Grass is cut by three loose blades on a spinning disc; the owner replaces them as they wear.
- Each swings on a screw shoulder, 6.0 mm in diameter and 1.0 mm long, between the screw's 10.5 mm head and the disc.
- The shoulder's centre is 63.6 mm from the disc's axis. The disc's radius is 76 mm.
- The tips should cut a circle of about 180 mm and stay within a radius of 95 mm.
- Speed: 3,400 rpm.
- On hitting a stone, the blade must swing back under the disc without touching the screw heads that lie within 17 mm of the axis.
- It should cut whichever way the disc turns.
- Wet grass and sap.
- 120,000 a year, plus spares.

A blade that swings needs little strength but a hard, rust-resistant edge. Stainless 420 can be hardened, and a flat outline suits stamping at this volume.

The blade is 35 x 18 x 0.6 mm. Its hole lies 9 mm from the inner end, which puts the tip at a radius of about 90 mm. As it swings inward, its corners pass 36 mm from the disc's axis, clear of the screw heads.

It weighs 2.5 g, so at 3,400 rpm it pulls 0.0025 × 356² × 0.0726 = 23 N. Beside the hole that gives about 4 MPa. Light weight also keeps the blow on a stone small.

The 6.2 mm hole and the 0.6 mm thickness leave 0.2 and 0.4 mm of play on the shoulder, so the blade swings freely. Both long edges are ground at 20° after hardening, so either direction of rotation has a cutting edge. The corners are rounded by 0.5 mm.

The model, in CadQuery:

```python
"""Blade. The origin is the hole's centre, on the underside; x runs to the tip, z up to the disc."""

import math
import cadquery as cq

BLADE_L, BLADE_W, BLADE_T, BLADE_EYE, BLADE_HOLE, BLADE_BEVEL = 35, 18, 0.6, 9, 6.2, 20


def tan(degrees):
    return math.tan(math.radians(degrees))


def make_blade():
    plate = (
        cq.Workplane("XY", origin=(-BLADE_EYE, 0, 0))
        .box(BLADE_L, BLADE_W, BLADE_T, centered=(False, True, False))
        .edges("|Z")
        .fillet(0.5)
        .faces(">Z")
        .workplane(origin=(0, 0, 0))
        .hole(BLADE_HOLE)
    )
    # The bevels rise inward from the lower long edges.
    run = 1 / tan(BLADE_BEVEL)
    low, high = BLADE_W / 2 + run, BLADE_W / 2 - run
    bevels = (
        cq.Workplane("YZ", origin=(-BLADE_EYE - 1, 0, 0))
        .polyline([(-low, -1), (low, -1), (high, 1), (-high, 1)])
        .close()
        .extrude(BLADE_L + 2)
    )
    return plate.intersect(bevels)


result = make_blade()
```
